This is the floor that joins our delivery robot's chassis to its body and carries the electronics. Make 60 a year. Origin: middle axle, centre line; points are x/y.

Below, two rails run from x = -78 to 417 at y = 120 to 128 each side, with M5 threads at y = ±124, x = -40, 130, 246 and 350. Upright side frames stand at y = ±135, with M6 screws 18 mm above the rails at x = -115, 100 and 385.

M3 fixings: drivers at x = 65, y = ±33, ±49, ±115; boards at x = 317 and 407, y = 0, ±90, and at x = -130 and -50, y = 0, ±70.

A 116 x 200 battery lifts out at 246/0. Motor leads rise across 0/0 and at 347/±107. 8 mm hoses pass at 390/±109 and 275/111. Cables are tied at 150/-66, 150/12, 150/50, 150/90, 32/±41, 32/119 and -90/100.

Body, cargo and a leaning person bring 450 N.

A flat floor with dozens of holes is laser work, and the links to the side frames can be bent from the same sheet. I use 2 mm 5052, which folds without cracking and needs no paint indoors.

Six tabs, 36 mm wide and 32 mm high, turn up against the side frames. Each holds a clinched M6 nut, since no hand reaches behind once the body is on. At the four tabs beside the rails, the load steps only 6 mm sideways from rail to tab. Even if two of these take all 450 N, 225 x 6 = 1.35 N m on a 36 x 2 mm strip is about 56 MPa.

The rear two tabs would be too weak alone. They stand 37 mm behind the rails' ends, and 225 x 37 = 8.3 N m on the same strip is about 347 MPa, while 5052-H32 yields near 190 MPa. So each rear tab runs on forward to x = -30, past the first rail screw, as a flange 20 mm high: on edge, 20 x 2 mm takes the 8.3 N m at about 62 MPa.

The battery opening is 118 x 202 mm, 1 mm clear all round, so the pack lifts out with the deck in place. One wide opening serves both middle motors' leads, and a long slot on each side serves the front ones. Hose holes are 14 and 16 mm.

Drivers and boards sit on clinched M3 fixings. Pairs of slots form bridges for cable ties, which need no extra parts. The pair for 32/119 sits 6 mm further inward, at 32/113, and its cable bends aside to it: at 119 the outer slot, y = 122 to 125, would lie on the rail, which would shut it.

The model, in CadQuery:

```python
"""Deck. Its underside, which lies on the rails, is z = 0; DECK_Z and DECK_TAB_Z are heights above the ground."""

import cadquery as cq

SIDES = {"right": -1, "left": 1}
CLEAR = {3: 3.4, 4: 4.5, 5: 5.5, 6: 6.6}
CLINCH = {3: (4.2, 6.3, 1.5), 4: (5.4, 7.9, 2), 5: (6.4, 8.7, 2), 6: (8.75, 11.05, 4)}  # hole, body, height
HOSE_D = 8
PLATE = 8
RAIL_Y = 120
DECK_Z = 205
BATTERY_X = 246
BATTERY_L = 116
BATTERY_W = 200
DECK_X, DECK_Y, DECK_SCREW_X, DECK_TAB_X, DECK_TAB_Z = (-150, 415), 130, (-40, 130, BATTERY_X, 350), (-115, 100, 385), 223
BRACE_X, BRACE_H = (DECK_TAB_X[0] + 18, -30), 20  # each rear tab runs on as a flange, forward past the rail's end
DRIVER_X = 65
DRIVER_Y = (-82, 0, 82)
DRIVER_SCREW = 33
HOSE_HOLE, TRAY_HOSE_HOLE = (390, 109), (275, 111)
BOARD_INSET = 5
BOARDS = {"Power board": (362, 100, 190), "Control board": (-90, 90, 150)}  # middle x, size along x, size along y
SHEET, BEND_R, FRAME_Y = 2, 2, 135
WEB_Y = FRAME_Y - SHEET - BEND_R  # where the tabs begin to bend
DECK_TIES = {"right middle": (150, -66), "rocker": (150, 12), "left middle": (150, 90), "link front": (150, 50), "link rear": (32, 41), "can": (32, -41),
             "power rear": (32, 113), "power tail": (-90, 100)}  # bridges for cable ties, clear of the rails


def oblong(x0, x1, y0, y1, radius):
    """A piece of sheet with rounded corners."""
    return (
        cq.Workplane("XY")
        .center((x0 + x1) / 2, (y0 + y1) / 2)
        .rect(abs(x1 - x0), abs(y1 - y0))
        .extrude(SHEET)
        .edges("|Z")
        .fillet(radius)
    )


def side_folds(x0, x1, tip):
    """Square flanges on both sides of the deck. tip: the height of their free edges."""
    return (
        cq.Workplane("YZ", origin=(x0, 0, 0))
        .moveTo(DECK_Y, 0)
        .lineTo(WEB_Y, 0)
        .tangentArcPoint((FRAME_Y, SHEET + BEND_R), relative=False)
        .lineTo(FRAME_Y, tip)
        .lineTo(FRAME_Y - SHEET, tip)
        .lineTo(FRAME_Y - SHEET, SHEET + BEND_R)
        .tangentArcPoint((WEB_Y, SHEET), relative=False)
        .lineTo(DECK_Y, SHEET)
        .close()
        .extrude(x1 - x0)
        .mirror("XZ", union=True)
    )


def about(x, y, places):
    return [(x + u, y + v) for u, v in places]


def board_holes(name):
    _, length, width = BOARDS[name]
    return [(u * (length / 2 - BOARD_INSET), v * (width / 2 - BOARD_INSET)) for u in (-1, 1) for v in (-1, 0, 1)]


DECK_SCREWS = [(x, s * (RAIL_Y + PLATE / 2)) for x in DECK_SCREW_X for s in (-1, 1)]
DRIVER_NUTS = [(DRIVER_X, y + s * DRIVER_SCREW) for y in DRIVER_Y for s in (-1, 1)]
BOARD_POSTS = [p for name, (x, _, _) in BOARDS.items() for p in about(x, 0, board_holes(name))]


def deck():
    web = (
        oblong(*DECK_X, -DECK_Y, DECK_Y, 6)
        .cut(oblong(BATTERY_X - BATTERY_L / 2 - 1, BATTERY_X + BATTERY_L / 2 + 1, -BATTERY_W / 2 - 1, BATTERY_W / 2 + 1, 4))
        .cut(oblong(-30, 22, -112, 112, 12))  # the motors' cables come up here
    )
    for side in SIDES.values():
        web = web.cut(oblong(322, 372, side * 97, side * 117, 8))
    web = (
        web.faces(">Z")
        .workplane(origin=(0, 0, SHEET))
        .pushPoints(DECK_SCREWS)
        .hole(CLEAR[5])
        .pushPoints([(HOSE_HOLE[0], side * HOSE_HOLE[1]) for side in SIDES.values()])
        .hole(2 * HOSE_D)
        .pushPoints([TRAY_HOSE_HOLE])
        .hole(HOSE_D + 6)
        .pushPoints(DRIVER_NUTS + BOARD_POSTS)
        .hole(CLINCH[3][0])
        # two slots for each cable tie, round a bundle that runs along x
        .pushPoints([(x, y + s * 4.5) for x, y in DECK_TIES.values() for s in (-1, 1)])
        .slot2D(7, 3)
        .cutThruAll()
    )
    for x in DECK_TAB_X:
        web = web.union(side_folds(x - 18, x + 18, 32))
    web = web.union(side_folds(*BRACE_X, BRACE_H))
    tab_holes = (
        cq.Workplane("XZ")
        .pushPoints([(x, DECK_TAB_Z - DECK_Z) for x in DECK_TAB_X])
        .circle(CLINCH[6][0] / 2)
        .extrude(FRAME_Y + 5, both=True)
    )
    return web.cut(tab_holes)


result = deck()
```
